Pipes, probes and a blower shaft pass through the back of an insulated test chamber at six places. Each passage needs a lining that keeps the insulation out, since liquid foam is poured into the wall round it. Quantity: 36 a year.

The outer face of the steel back is the far side; its inner face lies 97 mm behind the inner face of the stainless liner. The back has an 18 mm hole at five of the passages and an M20 thread at the sixth. The liner's hole will be cut to suit your piece, and the joint sealed with silicone.

What passes through is 12 mm thick at most, but the connector in the M20 thread reaches 5 mm into the lining. At the blower a shaft seal, 22 mm outside and 7 mm long, is pushed into the lining from the chamber's side.

The inner end sees -50 to +70 °C and the outer end room temperature. There is no load beyond the foam's pressure while it sets.

The lining bridges cold liner and warm steel, so it must conduct badly. A phenolic laminate tube, 28 mm outside and 22 mm inside, passes 0.3 × 236×10⁻⁶ × 70 / 0.097 = 0.05 W at 70 K. In stainless it would be about 2.5 W for each of the six.

The 22 mm bore takes the blower's seal directly and leaves 5 mm round a 12 mm pipe. The 3 mm wall resists the foam.

I saw it to 97 mm, so it starts flush with the liner's inner face and butts against the back, where it covers the hole, 20 mm at most, with at least 4 mm to spare all round. Square ends are all the shaping it needs, and one length of stock serves all six places. A dry butt would let liquid foam creep into the bore, though, for a saw cut never lies quite tight on sheet steel. So the end at the back gets a bead of silicone round its outer edge once the tube stands in the liner, for the hole would wipe it off, and before the two are pushed home together.

The model, in CadQuery:

```python
"""Wall tube. Butted against the back, and sealed with silicone there and in the liner's hole, before the foam is poured round it."""

import cadquery as cq

CHAMBER_Y1 = 500
LINER_Y1 = 400
BACK_T = 3.04

SHELL_Y1 = CHAMBER_Y1 - BACK_T
TUBE_D, TUBE_BORE, TUBE_L = 28, 22, SHELL_Y1 - LINER_Y1

result = cq.Workplane("XY").circle(TUBE_D / 2).circle(TUBE_BORE / 2).extrude(TUBE_L)
```
